- Purpose: protects the code discs of a lock cylinder from a drill put into the keyhole.
- Datum: the outer face of the last spacer, on the key's axis.
- The spacer is sprung outward with 4 N, and the guard holds it in. The rim of the 18 mm cup lies 0.2 mm below the datum.
- Round it: a housing bore of about 18.5 mm, whose rim is 2 mm above the datum. Three lugs staked from that rim hold the guard down; they reach in to radius 8.2 and need at least 0.6 mm of that height.
- A key blade of 6 x 3 mm passes through and turns 185°.
- Damp and grit get in here.
- 100,000 needed each year.

A fixed plate gives a drill something to bite on. This one is a loose disc that spins with the drill, and hard enough to blunt it: 16MnCr5, stamped, case-hardened, tumbled and zinc-plated.

At 18 mm across it covers the end of the cup almost to its edge, reaches 0.8 mm under the three lugs, and still turns freely in the bore. It is 1.2 mm thick, which leaves about 0.8 mm of the height for the lugs.

The opening is little larger than the key: a slot 3.2 mm wide and 7.2 mm long with a 4 mm eye, which clears the blade's 6.7 mm diagonal. A round hole for a turning key would leave more of the discs open to the drill. The guard simply turns with the blade instead.

The part in CadQuery (millimetres):

```python
"""Drill guard."""

import cadquery as cq

CUP_D = 18
GUARD_T = 1.2
KEYWAY_W = 3.2
KEYWAY_D = 7.2
KEYWAY_EYE = 4


def keyway():
    """The blade bears on both flats at once, near their opposite ends, and so turns a disc by a couple."""
    blade = cq.Workplane("XY").rect(KEYWAY_W, 2 * KEYWAY_D).extrude(GUARD_T)
    eye = cq.Workplane("XY").circle(KEYWAY_EYE / 2).extrude(GUARD_T)
    return cq.Workplane("XY").circle(KEYWAY_D / 2).extrude(GUARD_T).intersect(blade).union(eye)


guard = cq.Workplane("XY").circle(CUP_D / 2).extrude(GUARD_T).cut(keyway())

result = guard
```
